The front wheel of a crawler track turns under water on a fixed axle, which also tightens the belt. Design the axle.

The wheel is acetal, 75 mm across and 43 mm wide, without bearings or seals; its bore will follow your axle. It stands between two plates whose inner faces are 45.5 mm apart, and which the axle must keep apart. Each plate has a slot 5.5 mm wide, along which the axle is shifted and then clamped from outside. The inner plate's M5 screw reaches 9.7 mm past the plate's inner face, the outer hub cap's M5 stud 5 mm.

At the track's peak torque the belt pulls the wheel with up to 376 N. The wheel turns at up to 48 rpm in sea water and grit. 200 axles a year.

The axle is spacer, bearing surface and clamp in one, so I turn it as a plain pin, 45.5 mm long. Its ends set the plates' distance and leave the wheel 2.5 mm of end play.

At 12 mm diameter, each end bears on the plate for about 3 mm on both sides of the 5.5 mm slot, which gives the clamp a firm seat. Strength is no issue: 376 x 45.5 / 8 = 2,140 N·mm on 170 mm³ is 13 MPa. The wheel's bore presses on it with 376 / (12 x 43) = 0.7 MPa at 0.03 m/s, which wet acetal bears easily.

Stainless steel 316 keeps the running surface free of rust, which would wear the wheel. Both ends have an M5 thread 11 mm deep, enough for the longer screw. Chamfers of 0.5 mm let the wheel slide on. Both ends are alike, so it can't go in the wrong way round.

The model, in FreeCAD:

```python
"""Idler axle."""

import FreeCAD as App
import Part
from FreeCAD import Vector

SIDES = (1, -1)  # the axle's two ends
PITCH = {3: 0.5, 4: 0.7, 5: 0.8, 6: 1, 10: 1, 12: 1, 16: 1.5, 20: 1.5}  # fine threads from M10 on
LEAD_IN = 0.5
SHAFT_D = 12
WHEEL_W, WHEEL_PLAY = 43, 1.25  # the play is at each end of the wheel
TRACK_GAP = WHEEL_W + 2 * WHEEL_PLAY


def tapped(at, along, m, depth, run_out=3):
    """A thread so deep, drilled run_out pitches deeper."""
    d = m - PITCH[m]
    drilled = depth + run_out * PITCH[m]
    thread = Part.makeCylinder(m / 2, depth, at, along)
    drill = Part.makeCylinder(d / 2, drilled - depth, at + along * depth, along)
    tip = Part.makeCone(d / 2, 0, 0.3 * d, at + along * drilled, along)
    return thread.multiFuse([drill, tip]).removeSplitter()


AXLE_HOLES = [tapped(Vector(0, 0, s * TRACK_GAP / 2), Vector(0, 0, -s), 5, 11) for s in SIDES]

axle = Part.makeCylinder(SHAFT_D / 2, TRACK_GAP, Vector(0, 0, -TRACK_GAP / 2))
axle = axle.makeChamfer(LEAD_IN, [e for e in axle.Edges if isinstance(e.Curve, Part.Circle)])
for hole in AXLE_HOLES:
    axle = axle.cut(hole)

result = axle
Part.show(result)
```
